This is the lower half of a robot vacuum's dust container: at least 500 ml, 0.15 kg of dust, lifted out by its cover. From the middle of the well's floor (y ahead, z up), the well is 164.8 × 99.8 mm, and 166 × 101 at z 58. Above z 40 its sides are open for hinge and latch, on the right from y −28 to 29 and on the left over y ±15.5, with room out to x ±91. Air enters from a duct face at y 50.3 and leaves at y −50.0, through mouths of 56 × 12 mm centred at z 26 and z 11.6; foam 3 mm thick, squeezed to 2.2, seals each. A filter of 70 × 41 × 10 mm, edged with 3 mm foam, stands across the rear at y −36. A screen frame 1.5 mm thick lies at z 47. The cover, 164 × 99 mm, turns on 2 mm pins at x 85.3, z 50, its knuckle filling y ±16. At 129° it stops with a nib against the body's side at z 45.9. Under its edge, at z 50, it carries a flat foam seal 2 mm thick, squeezed to 1.5. Its hook, 16 mm wide, catches upward at z 46.9, its tip at x −82.7. We need 60,000 a year.

Owners should see when it is full, so the body is moulded in clear ABS, with 1.6 mm walls.

The outside tapers 1.2°, so the foot enters the well's top with about 3 mm to spare on each side. Inside, about 158 × 93 × 45 mm less the filter's compartment leaves some 590 ml.

Two channels hold the filter. They are 74.2 mm apart at the foot, which squeezes the foam from 3 to 2.1 mm on each side; it seals there and keeps the filter in when the bin is tipped. The filter's compartment opens only upward and to the rear mouth, and the screen's frame covers it behind the filter, so all air must pass screen and filter.

A ledge at z 47 carries the screen. The rim ends at z 48.5, level with the screen's frame, so one flat seal can bear on both. Two knuckles stand outside the cover's, with 0.2 mm of play. On the left a lip stands out to x −83.3, and the hook bites 0.65 mm under it.

The room cut for the seal takes all of the knuckles' roots above z 48.5. So the roots reach down to z 45.5, where the well's side is open, and are 8.5 mm long and 3 mm high. With the cover open on its stop, 5 N at its free edge pulls each knuckle with 5 × 167 / 4.1 / 2 = 102 N, 3 mm above the root's middle. That is 102 × 3 / (8.5 × 3² / 6) = 24 MPa in bending, or 28 with the pull itself, where ABS bears about 40. Roots that ended level with the knuckles' undersides, at z 47.4, would be only 1.1 mm high, and would have to bear 102 × 2.05 / (8.5 × 1.1² / 6) = 122 MPa.

The model, in CadQuery:

```python
"""Bin body. Heights count from the ground: the well's floor is z = 14."""

from math import radians, tan
import cadquery as cq

WALL = 2.0  # shells
THIN = 1.6  # inner walls and small mouldings
DRAFT = 0.6  # degrees
CORNER, RIB_CORNER = THIN / 2, 0.6  # radii of inside corners: between walls, and at the root of a rib or blade
PLAY = 0.2  # between mouldings that fit or run
LIGHT_GRIP = 0.02
SIDES = (1, -1)  # right, left
PIN_D = 2.0
UNDER = 12.0  # floor clearance
FLOOR = UNDER + WALL
BIN_L = 164.0
BIN_W = 99.0
BIN_R = 9.5
BIN_RIM, BIN_STEP, BIN_LEDGE, BIN_INSET, BIN_DRAFT = 64.0, 59.5, 61.0, 0.9, 1.2
PORT_W, PORT_H, INLET_Z, OUTLET_Z = 56.0, 12.0, 40.0, 25.6
FILTER_W = 70.0
FILTER_T = 10.0
FILTER_Y = -36.0
PARTITION_Y = -25.0
BAND_FITTED = 2.1
BIN_PLATE = 1.5
KNUCKLE_X = 85.3
KNUCKLE_R = 2.6
KNUCKLE_MID = 16.0
KNUCKLE_END = 24.5
LATCH_X = -83.7
LATCH_HOOK = 8.0
SCREEN_T = 1.5
SEAL_SEAT = BIN_LEDGE + SCREEN_T  # the body's rim and the screen's frame are level; the cover squeezes the soft foam by 25%, with 12 N at the latch


def lean(height, angle=DRAFT):
    return height * tan(radians(angle))


def bin_outline(grow, z):
    outline = cq.Sketch().rect(BIN_L + 2 * grow, BIN_W + 2 * grow).vertices().fillet(BIN_R + grow)
    return cq.Workplane("XY", origin=(0, 0, z)).placeSketch(outline)


def bin_wall(z):
    """From the bin's middle to the outside of its front or rear wall, at that height."""
    return BIN_W / 2 - BIN_INSET - lean(BIN_RIM - z, BIN_DRAFT)


inside = -BIN_INSET - THIN
half, throat = FILTER_W / 2 + BAND_FITTED, FILTER_W / 2 - 2

body = (
    bin_outline(-BIN_INSET, BIN_RIM)
    .extrude(FLOOR - BIN_RIM, taper=BIN_DRAFT)
    .faces("<Z")
    .edges()
    .fillet(CORNER + THIN)
    .union(bin_outline(0, BIN_RIM).extrude(BIN_STEP - BIN_RIM, taper=DRAFT))
)

# The dust's room and the filter's compartment, with a channel for the filter in each side
channel_rear, channel_front = FILTER_Y - FILTER_T / 2, FILTER_Y + FILTER_T / 2
inner = [
    (throat, -BIN_W / 2 - WALL),
    (throat, channel_rear),
    (half, channel_rear),
    (half, channel_front),
    (throat, channel_front),
    (throat, PARTITION_Y),
]
outer = [
    (throat + WALL, -BIN_W / 2 - WALL),
    (throat + WALL, channel_rear - WALL),
    (half + WALL, channel_rear - WALL),
    (half + WALL, channel_front + WALL),
    (throat + WALL, channel_front + WALL),
    (throat + WALL, PARTITION_Y + WALL),
]
right = inner[::-1] + outer
left = [(-x, y) for x, y in reversed(right)]
partition = (
    cq.Workplane("XY", origin=(0, 0, FLOOR + THIN))
    .placeSketch(cq.Sketch().polygon(right + left + right[:1]).vertices().fillet(CORNER))
    .extrude(BIN_RIM - FLOOR - THIN, taper=DRAFT)
)
rooms = (
    bin_outline(inside - lean(BIN_RIM - BIN_LEDGE, BIN_DRAFT), BIN_LEDGE)
    .extrude(FLOOR + THIN - BIN_LEDGE, taper=BIN_DRAFT)
    .cut(partition)
)
# the upright corners between the partition and the rear wall, then the floor's edges
rooms = rooms.edges(
    cq.selectors.BoxSelector((-half, -BIN_W / 2, FLOOR + WALL + 4), (half, -BIN_W / 2 + 4, BIN_LEDGE - 1))
).fillet(CORNER)
rooms = rooms.faces("<Z").edges().fillet(RIB_CORNER)

body = body.cut(rooms).cut(bin_outline(-BIN_PLATE, BIN_RIM).extrude(BIN_LEDGE - BIN_RIM))
inlet = cq.Workplane("XZ", origin=(0, bin_wall(INLET_Z) - 4, INLET_Z)).rect(PORT_W, PORT_H).extrude(-BIN_W / 2)
outlet = cq.Workplane("XZ", origin=(0, 3 - bin_wall(OUTLET_Z), OUTLET_Z)).rect(PORT_W, PORT_H).extrude(BIN_W / 2)
body = body.cut(inlet).cut(outlet)

# Hinge knuckles on the right, and the latch's lip on the left
for side in SIDES:
    upright = cq.Workplane("XZ", origin=(0, -side * (KNUCKLE_MID + PLAY), 0))
    length = side * (KNUCKLE_END - KNUCKLE_MID)
    knuckle = upright.moveTo(KNUCKLE_X, BIN_RIM).circle(KNUCKLE_R).extrude(length)
    root = (  # a deep root, as the seal's room takes its upper part
        cq.Workplane("XZ", origin=(0, -side * (KNUCKLE_MID + PLAY), 0))
        .moveTo(BIN_L / 2 - 1, BIN_STEP)
        .rect(KNUCKLE_X - BIN_L / 2 + 1, BIN_RIM - BIN_STEP, centered=False)
        .extrude(length)
    )
    body = body.union(knuckle.union(root))

pin = cq.Workplane("XZ").moveTo(KNUCKLE_X, BIN_RIM).circle((PIN_D - LIGHT_GRIP) / 2).extrude(BIN_W, both=True)
body = body.cut(pin)
body = body.cut(bin_outline(0.1, SEAL_SEAT).extrude(BIN_RIM - SEAL_SEAT))  # room for the seal
lip = (
    cq.Workplane("XY", origin=(0, 0, SEAL_SEAT))
    .moveTo(LATCH_X + 0.4, -LATCH_HOOK)
    .rect(1 - BIN_L / 2 - (LATCH_X + 0.4), 2 * LATCH_HOOK, centered=False)
    .extrude(BIN_LEDGE - SEAL_SEAT)
)
body = body.union(lip)

result = body
```
